This part turns the key's motion into the equal movement of four chuck jaws, and must hold them when the key is gone. Heights are from the chuck's back.

It runs on a 39.97 mm hub in a 71.5 mm cavity, between a ceiling at 40 and a 47 mm collar ending at 25.9. Behind it, either of two straight bevel pinions drives it: 8 teeth, module 2, ratio 8 to 35, axes at 17, teeth from radius 26 to 35. In front, jaw teeth 2.9 thick stand 6 mm apart with tips at 37. The jaws must move 6 mm a turn. Their first teeth lie 5.5 to 10 mm behind the jaw tips, which travel from 1 to 19 mm off the axis.

The key gives up to 22 Nm; each jaw pushes back with 2 kN. Run-out matters most. Our shop can't grind spirals. Grease and some dust; 500 a year.

Run-out comes from the spiral's position against the bore. Hardening afterwards would move both, and we couldn't grind the spiral true again. So I use wear steel that is already at 450 HB, and cut spiral and bore in one holding. Tools wear faster, which 500 a year can bear.

The bore is 40 mm, for 0.03 play on the hub. The spiral rib is 2.9 wide and 3.4 high, so it leaves 0.2 mm of play beside a jaw tooth and 0.5 under its tip. It runs from radius 21 right out to the rim, to keep hold of opened jaws. At mid radius its lead angle is 6/(2 pi x 28), about 2 degrees, and friction locks it.

The back has 35 crown teeth, cut as plain 60 degree V gaps with round roots. The key's 22 Nm becomes at most 96 Nm here. Beside them a flat land at 26 meets the collar, with 0.1 mm of float at each end.

The part in build123d (millimetres):

```python
"""Scroll."""

from math import atan, cos, hypot, pi, radians, sin, tan
from build123d import *

EDGE = 0.5  # broken edges and lead-ins
CHUCK_D = 100
HUB_D = 40
CAVITY_Z = 40
SCROLL_FLOAT = 0.1
SCROLL_D, SCROLL_LAND_D, SCROLL_LAND_Z, SCROLL_FACE_Z = 71.2, 51, 26, CAVITY_Z - SCROLL_FLOAT
SPIRAL_PITCH, SPIRAL_R, SPIRAL_ANGLE, SPIRAL_W, SPIRAL_H = 6, 21, 855, 2.9, 3.4  # it runs from the bore right out to the rim
SPIRAL_ROOT_R = 0.5  # on the jaws' teeth too
MODULE, PINION_TEETH, CROWN_TEETH, VEE = 2, 8, 35, 30
CROWN_ADDENDUM = 1.3
CROWN_ROOT_R = 0.5
CROWN_THINNER = 0.7
PINION_Z, PINION_ANGLES = 17, (135, 315)
JAW_R = 6
JAW_FIRST_TOOTH = 5.5
CROWN_R = MODULE * CROWN_TEETH / 2
PITCH_CONE = atan(PINION_TEETH / CROWN_TEETH)
CONE_L = CROWN_R / cos(PITCH_CONE)
CROWN_TIP_CONE = PITCH_CONE - atan(CROWN_ADDENDUM / CONE_L)
PRESSURE_ANGLE = radians(VEE + 1.9)  # the V cutter's flank, square to the sloping root
CROWN_ROOT_CONE = PITCH_CONE + atan((pi * MODULE / 4 + CROWN_THINNER / 2) / tan(PRESSURE_ANGLE) / CONE_L)
SPIRAL_START = (SPIRAL_R - JAW_R - JAW_FIRST_TOOTH - SPIRAL_PITCH / 2) % SPIRAL_PITCH * 360 / SPIRAL_PITCH  # so that it lies between the teeth of jaw 1


def polar(r, angle):
    return r * cos(radians(angle)), r * sin(radians(angle))


def chamfered(*corners):
    """A half section from corners (r, z) or (r, z, chamfer)."""
    points = []
    for k, corner in enumerate(corners):
        if len(corner) == 2:
            points.append(corner)
            continue
        r, z, size = corner
        for other in (corners[k - 1], corners[(k + 1) % len(corners)]):
            share = size / hypot(other[0] - r, other[1] - z)
            points.append((r + (other[0] - r) * share, z + (other[1] - z) * share))
    return points


SCROLL = chamfered(
    (HUB_D / 2, SCROLL_LAND_Z, EDGE), (SCROLL_LAND_D / 2, SCROLL_LAND_Z), (SCROLL_LAND_D / 2, PINION_Z + SCROLL_LAND_D / 2 * tan(CROWN_TIP_CONE)),
    (SCROLL_D / 2, PINION_Z + SCROLL_D / 2 * tan(CROWN_TIP_CONE)), (SCROLL_D / 2, SCROLL_FACE_Z), (HUB_D / 2, SCROLL_FACE_Z))


def half_section(points, plane=Plane.XZ):
    with BuildSketch(plane) as section:
        Polygon(*points, align=None)
    return section.sketch


UP = (Align.CENTER, Align.CENTER, Align.MIN)


def spiral(angle, offset=0):
    """A point beside the middle of the scroll's rib, so many degrees from its inner end."""
    return polar(SPIRAL_R + SPIRAL_PITCH * angle / 360 + offset, SPIRAL_START + angle)


def spiral_rib():
    with BuildSketch(Plane.XY.offset(SCROLL_FACE_Z)) as rib:
        with BuildLine():
            inner, outer = [Spline(*[spiral(angle, side * SPIRAL_W / 2) for angle in range(0, SPIRAL_ANGLE + 1, 5)]) for side in (-1, 1)]
            TangentArc(outer @ 0, inner @ 0, tangent=-(outer % 0))
            TangentArc(outer @ 1, inner @ 1, tangent=outer % 1)
        make_face()
    return rib.sketch


def crown_gap():
    """A V with a round root that runs toward the apex of the bevel pair."""
    root = Plane((0, 0, PINION_Z), x_dir=(0, 1, 0), z_dir=(cos(CROWN_ROOT_CONE), 0, sin(CROWN_ROOT_CONE)))
    depth = 2.5 * MODULE
    with BuildPart() as gap:
        with BuildSketch(root.offset(SCROLL_LAND_D / 2 - 1)) as vee:
            Polygon((0, 0), (-depth * tan(PRESSURE_ANGLE), -depth), (depth * tan(PRESSURE_ANGLE), -depth), align=None)
            fillet(vee.vertices().sort_by(Axis.Y)[-1], CROWN_ROOT_R)
        extrude(amount=(SCROLL_D - SCROLL_LAND_D) / 2 + 5)
    return gap.part


# Spiral and bore are cut in one holding, in steel that is already hard, as the shop has no spiral grinder
with BuildPart() as scroll:
    Cylinder(CHUCK_D / 2, SCROLL_FACE_Z - SPIRAL_H, align=UP)
    extrude(spiral_rib(), amount=SPIRAL_H, dir=(0, 0, -1))
    fillet(scroll.faces().filter_by(Plane.XY).sort_by(Axis.Z)[1].inner_wires()[0].edges(), SPIRAL_ROOT_R)
    revolve(half_section(SCROLL), Axis.Z, mode=Mode.INTERSECT)
    with PolarLocations(0, CROWN_TEETH, PINION_ANGLES[0]):
        add(crown_gap(), mode=Mode.SUBTRACT)

result = scroll.part
```
